- Purpose: takes the screws of a folding carrying handle inside a 9 mm plywood wall, and spreads their pull.
- Datum: the middle of the handle's pivot, seen from outside; up is positive.
- Handle screws: M5 x 20 at (-50, -16), (-20, -36), (20, -36) and (50, -16) mm. Each passes 3 mm of handle and the wall.
- The handle is earthed here: an M4 x 8 screw from inside, at (50, -36), with up to two ring terminals.
- Load: half of a 51 kg set, 250 N upward, in a hand 68 mm out from the wall. Allow four times that for jerks.
- Room: the works are lowered past it. Rails pass 77 mm each side of the middle, and a deck passes 17 mm inside the wall; screw heads count.
- Yearly need: 800.

The raised handle levers its lower screws out of the wall. Turning about its top edge, 10 mm above the pivot, 250 N x 68 mm puts about 140 N on each lower screw, or 560 N with the jerk. Nuts and washers would hold, but would press on small spots of plywood and need a spanner inside the case.

One tapped plate takes all four screws. It is aluminium 5052-H32, 124 x 40 mm with 5 mm corners, and bears on the wall over nearly 5,000 mm2. At 8 mm thick it uses all the thread that a 20 mm screw has left after handle and wall, and the tips end flush.

With the earth screw and two terminals the stack is under 14 mm, so the deck passes. The plate is laser cut, tapped and left bare, so the earth wire bonds the handle through its own screws, once the paint under their heads is scraped off.

CAD program (CadQuery, mm):

```python
"""Backing plate."""

import cadquery as cq

GRIP_SCREWS, GRIP_EARTH = [(-50, -16), (-20, -36), (20, -36), (50, -16)], (50, -36)
BACKING, BACKING_TAPS = (124, 40, 8), {5: GRIP_SCREWS, 4: [GRIP_EARTH]}

length, width, t = BACKING
y_mid = (GRIP_SCREWS[0][1] + GRIP_SCREWS[1][1]) / 2

piece = (
    cq.Workplane("XY")
    .center(0, y_mid)
    .rect(length, width)
    .extrude(t)
    .edges("|Z")
    .fillet(5)
)

for d, places in BACKING_TAPS.items():
    taps = cq.Workplane("XY").pushPoints(places).circle(d / 2).extrude(t)
    piece = piece.cut(taps)

result = piece
```
